- Top of a robot's upper arm: joins two arm plates to a rotary unit above, and anchors the elbow actuator.
- Datum: centre of the unit's output face; z up, x forward.
- Unit output: 60 across, pilot 30 × 2 high, four M3 threads on a 44 circle at 0°, 90°, 180° and 270°, two 4 mm pins 4 high at 135° and 315°, and a 12 mm cable tube on the axis.
- Arm plates: inner faces at y ±25, with 8 mm holes at x ±10, z −17 and M4 clearance holes at x ±10, z −8.5.
- Actuator eye: 22 across, 12 wide, 8 mm pin at x −10, z −17.
- Loads: 109 N m of tilt (3,900 N on the elbow's 28 mm lever), 70 N m about z, 3,900 N from the actuator.
- Needed: 200 a year.

Little height is available: the actuator's eye reaches up to z −6. A 5 mm flange leaves 1 mm above it.

Below the flange stand four legs, 22 mm long, in place of a solid block. The 12.2 mm gap between them in y takes the eye. The 7 mm gap in x lets the two side M3 screws, with 5.5 mm heads, be reached from below. The legs carry the M4 threads for the arm plates and two 8 mm cross bores. One is for the actuator's pin, the other for dowels, so pins locate the plates and the screws only clamp.

Tilt is the hard case for the M3 screws: 109,000 × 47 / (47² + 2 × 25²) is about 1.5 kN on the worst one, or some 295 MPa.

I mill it from 7075-T6 so that the pilot recess and pin holes can be finished in one set-up. A 13 mm hole passes the cable tube.

The part in build123d (millimetres):

```python
"""Arm head. It joins the arm plates to the yaw unit, and is the clevis of the elbow strut's rear eye.
Heights count from the shoulder's centre, so the unit's output face is at z -111."""

import math
from typing import NamedTuple
from build123d import *

LEFT, RIGHT = 1, -1
SIDES = (LEFT, RIGHT)
Y = Vector(0, 1, 0)
Z = Vector(0, 0, 1)
LEAD_IN = 0.5
LIGHT_PRESS = 0.03
END_PLAY = 0.1
DOWEL_FIT = 0.02  # a dowel reamer is this much over or under size
SQUARE = (0, 90, 180, 270)
PITCH = {2: 0.4, 2.5: 0.45, 3: 0.5, 4: 0.7, 5: 0.8, 6: 1, 8: 1.25, 10: 1.5, 12: 1.75}
CLEARANCE = {2: 2.4, 2.5: 2.9, 3: 3.4, 4: 4.5, 5: 5.5, 6: 6.6}
CAP_HEADS = {2: (3.8, 1.5), 2.5: (4.5, 2), 3: (5.5, 2.5), 4: (7, 3), 5: (8.5, 4), 6: (10, 5)}  # ISO 4762: head, key
BOARD_T = 1.6
TUBE_D = 12
GUIDE_FLANGE_T = 0.5
GUIDE_L = 3
END_BUSH_D = 13.5
END_BUSH_GRIP = 2.5
END_BUSH_GAP = 0.3
SHAFT_BEARING_W = 5
WAVE_SPRING_ROOM = 1.5
SHIELD_HUB_H = 1.5
SHIELD_T = 6
PILOT_H = 2
STANDOFF = 5
CAP_T = 1.4


class Rotary(NamedTuple):
    """A rotary unit along z. Its output face is at 0; depths count from there toward its tail."""
    name: str
    ratio: int
    flange: float
    bolts: float
    screw: float
    angles: tuple
    dowel_angles: tuple
    output: float
    output_bolts: float
    output_screw: float
    output_angles: tuple
    output_dowel: float
    output_dowel_angles: tuple
    pilot: float
    cup: float
    gear: float
    ring: float
    lip: float
    body: float
    shield: float
    stator: float
    rotor: float
    stack: float
    brake: float
    motor_of: str = ""

    core = property(lambda u: u.motor_of or u.name)
    bearing_at = property(lambda u: u.gear + WAVE_SPRING_ROOM - 1)
    brake_d = property(lambda u: u.stator - 1)
    seat = property(lambda u: u.gear + u.lip)
    motor = property(lambda u: u.seat + 1)
    shield_at = property(lambda u: u.motor + u.stack + SHIELD_HUB_H + 0.5)
    bearing_end = property(lambda u: u.shield_at + SHAFT_BEARING_W)
    brake_at = property(lambda u: u.shield_at + SHIELD_T)
    brake_end = property(lambda u: u.brake_at + u.brake)
    shaft_end = property(lambda u: u.brake_end + 0.6)
    board_at = property(lambda u: u.brake_end + 3.4)
    magnet_end = property(lambda u: u.board_at - GUIDE_FLANGE_T - 0.4)
    tube_end = property(lambda u: u.board_at + BOARD_T)
    wide = property(lambda u: u.core == "Large")
    wide_tube_ends = property(lambda u: (GUIDE_FLANGE_T - GUIDE_L - u.board_at - END_BUSH_GAP - END_BUSH_GRIP, PILOT_H + END_BUSH_GRIP))
    cable_hole = property(lambda u: (END_BUSH_D if u.wide else TUBE_D) + 1)
    length = property(lambda u: u.tube_end + STANDOFF + CAP_T)
    collar = property(lambda u: u.flange + 4)
    dowel_length = property(lambda u: 4 * u.screw)
    dowel_end = property(lambda u: (u.dowel_length - u.lip) / 2)
    plug_angle = property(lambda u: u.dowel_angles[1])


SLIM = Rotary("Slim", ratio=100, flange=80, bolts=74, screw=3, angles=(60, 120, 240, 300), dowel_angles=(0, 180),
              output=60, output_bolts=44, output_screw=3, output_angles=SQUARE, output_dowel=4, output_dowel_angles=(45, 225),
              pilot=30, cup=40, gear=24, ring=17, lip=3, body=63, shield=60, stator=58, rotor=34, stack=10, brake=6)


class Eye(NamedTuple):
    """A rod end: bushed where its strut swings in one plane, spherical where it swivels."""
    pin: float
    outside: float
    ring: float
    ball: float
    wide: float
    neck: float
    thread: float

    slot = property(lambda e: e.wide / 2 + END_PLAY)
    cell = property(lambda e: 2.4 * e.thread)


class Strut(NamedTuple):
    """A roller-screw strut along z, measured from its rear eye."""
    name: str
    eye: Eye
    closed: float
    stroke: float
    lead: float
    thrust: float
    tail: float
    collar: float
    thread: float
    body: float
    slim: float
    nose: float
    journal: float
    bore: float
    rollers: float
    rod: float
    rear_bearing: tuple
    front_bearing: tuple
    stator: float
    rotor: float
    stack: float
    cable: float
    spanner: tuple
    flat: float = 0
    fins: int = 0

    floor = property(lambda s: s.tail + s.eye.thread)
    nut_at = property(lambda s: s.floor + 3)
    bearing_at = property(lambda s: s.nut_at + 6)
    shoulder = property(lambda s: s.bearing_at + s.rear_bearing[1])
    motor = property(lambda s: s.shoulder + s.cable + 2)
    motor_end = property(lambda s: s.motor + s.stack)
    leads = property(lambda s: (s.shoulder + s.motor) / 2)
    nut_end = property(lambda s: s.nut_at + s.stroke + s.rollers)
    end = property(lambda s: s.nut_end + 1 + s.nose)
    outlet = property(lambda s: s.journal / 2 + 2.6)
    grooves = property(lambda s: [s.motor + k * (FIN_GAP + FIN_T) for k in range(s.fins)])


FIN_GAP = 3
FIN_T = 1.5
LIMB = Strut("Limb", Eye(8, 22, 6, 16, 12, 17, 8), closed=134, stroke=56, lead=1.5, thrust=3900, tail=17, collar=48, thread=44, body=42, slim=32, nose=9,
             journal=20, bore=16.5, rollers=18, rod=12, rear_bearing=(42, 8), front_bearing=(27, 4), stator=38, rotor=27, stack=46, cable=4, spanner=(34, 4), fins=10)
FLANGE_T = {"Heavy": 10, "Large": 14, "Medium": 8, "Slim": 5, "Small": 5}
ARM_YAW_OUT = -111
ARM_HALF = 25
ELBOW_STRUT_EYE = (-10, -128)
ARM_DOWEL = (10, -128)
ARM_SCREWS = ((-10, -119.5), (10, -119.5))


def outline(*corners):
    """A polygon through (u, v), or (u, v, radius) where the corner is rounded."""
    with BuildSketch() as sketch:
        Polygon(*[corner[:2] for corner in corners], align=None)
        for u, v, radius in (corner for corner in corners if len(corner) > 2 and corner[2]):
            fillet(sketch.vertices().sort_by_distance((u, v, 0))[0], radius)
    return sketch.sketch


def oblong(u0, u1, v0, v1, radius=0):
    return outline((u0, v0, radius), (u1, v0, radius), (u1, v1, radius), (u0, v1, radius))


def symmetric(*corners):
    """An outline from its right half."""
    return outline(*corners, *[(-corner[0], *corner[1:]) for corner in corners[::-1] if corner[0]])


def upright(sketch, z0, z1, mode=Mode.ADD):
    """Extrudes a sketch in x and y from z0 to z1."""
    extrude(Plane.XY.offset(z0) * sketch, z1 - z0, dir=Z, mode=mode)


def half_section(*corners):
    """The half section of a round part, through (diameter, z), or (diameter, z, chamfer)."""
    spots, points = [Vector(corner[0] / 2, corner[1]) for corner in corners], []
    for k, (corner, spot) in enumerate(zip(corners, spots)):
        neighbours = (spots[k - 1], spots[(k + 1) % len(spots)])
        points += [spot + (other - spot).normalized() * corner[2] for other in neighbours] if len(corner) > 2 and corner[2] else [spot]
    return Plane.XZ * outline(*[(point.X, point.Y) for point in points])


def turn(*corners, at=(0, 0, 0), way=Z, mode=Mode.ADD):
    revolve(Plane(at, z_dir=way) * half_section(*corners), Axis(at, way), mode=mode)


def sink(spots, way, *corners):
    """Cuts a hole of that half section at each spot."""
    with BuildPart() as hole:
        turn(*corners)
    add([Plane(spot, z_dir=way) * hole.part for spot in spots], mode=Mode.SUBTRACT)


def drill(spots, way, d, depth):
    sink(spots, way, (0, 0), (d, 0), (d, depth), (0, depth))


def ream(spots, way, d, depth, through=False):
    """A fitted bore with a lead-in at its mouth, and at its far end if it goes through."""
    far = [(d, depth - LEAD_IN), (d + 2 * LEAD_IN, depth)] if through else [(d, depth)]
    sink(spots, way, (0, 0), (d + 2 * LEAD_IN, 0), (d, LEAD_IN), *far, (0, depth))


def tap(spots, way, m, depth):
    """A blind thread, with its core hole three pitches deeper."""
    core, floor = m - PITCH[m], depth + 3 * PITCH[m]
    sink(spots, way, (0, 0), (m, 0), (m, depth), (core, depth), (core, floor), (0, floor + 0.3 * core))


def polar(radius, angle):
    return radius * math.cos(math.radians(angle)), radius * math.sin(math.radians(angle))


def side_spot(xz, y=0):
    return Vector(xz[0], y, xz[1])


def spot(frame, *point):
    return (frame * Pos(*point or (0, 0, 0))).position


def heading(frame, way=Z):
    return spot(frame, *way) - frame.position


def bolt_circle(d, angles, z=0, frame=Location()):
    return [spot(frame, *polar(d / 2, angle), z) for angle in angles]


def output_holes(unit, frame, angles=None):
    """The holes for cable, screws and dowels of a flange on a rotary unit's output."""
    drill([spot(frame, 0, 0, -PILOT_H)], heading(frame), unit.cable_hole, PILOT_H + FLANGE_T[unit.name])
    drill(bolt_circle(unit.output_bolts, angles or unit.output_angles, 0, frame), heading(frame), CLEARANCE[unit.output_screw], FLANGE_T[unit.name])
    ream(bolt_circle(unit.output_bolts, unit.output_dowel_angles, 0, frame), heading(frame), unit.output_dowel + DOWEL_FIT, unit.output_dowel + 0.5)


def output_face(unit, frame, angles=None, sunk=0):
    """A flange's holes and the recess for the output's pilot. Where more metal lies behind the flange, the screws' heads are sunk so far into it."""
    ream([frame.position], heading(frame), unit.pilot, PILOT_H + 0.3)
    output_holes(unit, frame, angles)
    if sunk:
        drill(bolt_circle(unit.output_bolts, angles or unit.output_angles, FLANGE_T[unit.name], frame), heading(frame), CAP_HEADS[unit.output_screw][0] + 1, sunk)


DOWN = Rot(180, 0, 0)
ARM_YAW_UNIT = Pos(0, 0, ARM_YAW_OUT) * DOWN

under = ARM_YAW_OUT - FLANGE_T["Slim"]
with BuildPart() as head:
    upright(symmetric((18, -ARM_HALF), (27, -10, 5), (27, 10, 5), (18, ARM_HALF)), under, ARM_YAW_OUT)
    for side in SIDES:
        for way in SIDES:
            upright(oblong(way * 3.5, way * 18, side * LIMB.eye.slot, side * ARM_HALF), -138, under)
        tap([side_spot(at, side * ARM_HALF) for at in ARM_SCREWS], -side * Y, 4, 11.5)
    ream([side_spot(at, -ARM_HALF) for at in (ELBOW_STRUT_EYE, ARM_DOWEL)], Y, LIMB.eye.pin - LIGHT_PRESS, 2 * ARM_HALF, through=True)
    output_face(SLIM, ARM_YAW_UNIT)

result = head.part
```
